- A robot's camera head stands on its column with an open gap between two plates. A cable bundle crosses that gap, and rain must not get in round it.
- Datum: the top face of the lower plate. That plate is 6 mm thick and has a 62.4 mm hole on the axis.
- The upper plate's flat underside is 26 mm higher, held there by four solid spacers on a 144 mm circle.
- Four screw heads, 8.5 mm across, hang from the upper plate on a 46 mm circle. They must stay inside the dry space.
- Sealing at both ends by standard O-rings, 62 × 2 mm.
- No load: the spacers carry the head. Nothing turns here.
- 120 a year; rain and sun.

Since the spacers carry the head, this is only a weather wall. A ring turned from black acetal tube does it: no rust, and smooth edges for the cables. It must be the black grade, coloured with carbon black, because natural acetal chalks and cracks in the sun.

The bore is 57 mm, because the screw heads reach 54.5 mm across. The outside is 67 mm, with a step down to 62 mm at each end to hold an O-ring. Each step leaves a space 1.5 mm high between the ring's body and the plate, so the 2 mm cord is squeezed by a quarter.

At the bottom the 62 mm spigot goes on for 4 mm into the plate's 62.4 mm hole. That centres the sleeve while the head is lowered on, and keeps the cables off most of the hole's wall. The overall length is 30 mm. Both mouths of the bore are chamfered.

CAD program (OpenSCAD, mm):

```openscad
// Cable sleeve.

$fn = 96;

LEAD_IN = 0.5;
RING_GROOVE = [2.7, 1.5];
COLUMN_TOP = 722;
FLANGE_Z = 748;
SLEEVE = [57, 67, 62];  // bore, outside, and the spigots that carry its O-rings 62 x 2

SPACER_LONG = FLANGE_Z - COLUMN_TOP;
BOTTOM = -4;

bore_r = SLEEVE[0] / 2;
outside_r = SLEEVE[1] / 2;
spigot_r = SLEEVE[2] / 2;
low_shoulder = RING_GROOVE[1];
high_shoulder = SPACER_LONG - RING_GROOVE[1];

// The outside; its shoulders and both ends have a lead-in
SLEEVE_OUTSIDE = [
    [spigot_r - LEAD_IN, BOTTOM],
    [spigot_r, BOTTOM + LEAD_IN],
    [spigot_r, low_shoulder],
    [outside_r - LEAD_IN, low_shoulder],
    [outside_r, low_shoulder + LEAD_IN],
    [outside_r, high_shoulder - LEAD_IN],
    [outside_r - LEAD_IN, high_shoulder],
    [spigot_r, high_shoulder],
    [spigot_r, SPACER_LONG - LEAD_IN],
    [spigot_r - LEAD_IN, SPACER_LONG]
];

// The bore, from the top down, with a lead-in at both mouths
SLEEVE_INSIDE = [
    [bore_r + LEAD_IN, SPACER_LONG],
    [bore_r, SPACER_LONG - LEAD_IN],
    [bore_r, BOTTOM + LEAD_IN],
    [bore_r + LEAD_IN, BOTTOM]
];

module sleeve() {
    rotate_extrude()
        polygon(concat(SLEEVE_OUTSIDE, SLEEVE_INSIDE));
}

sleeve();
```
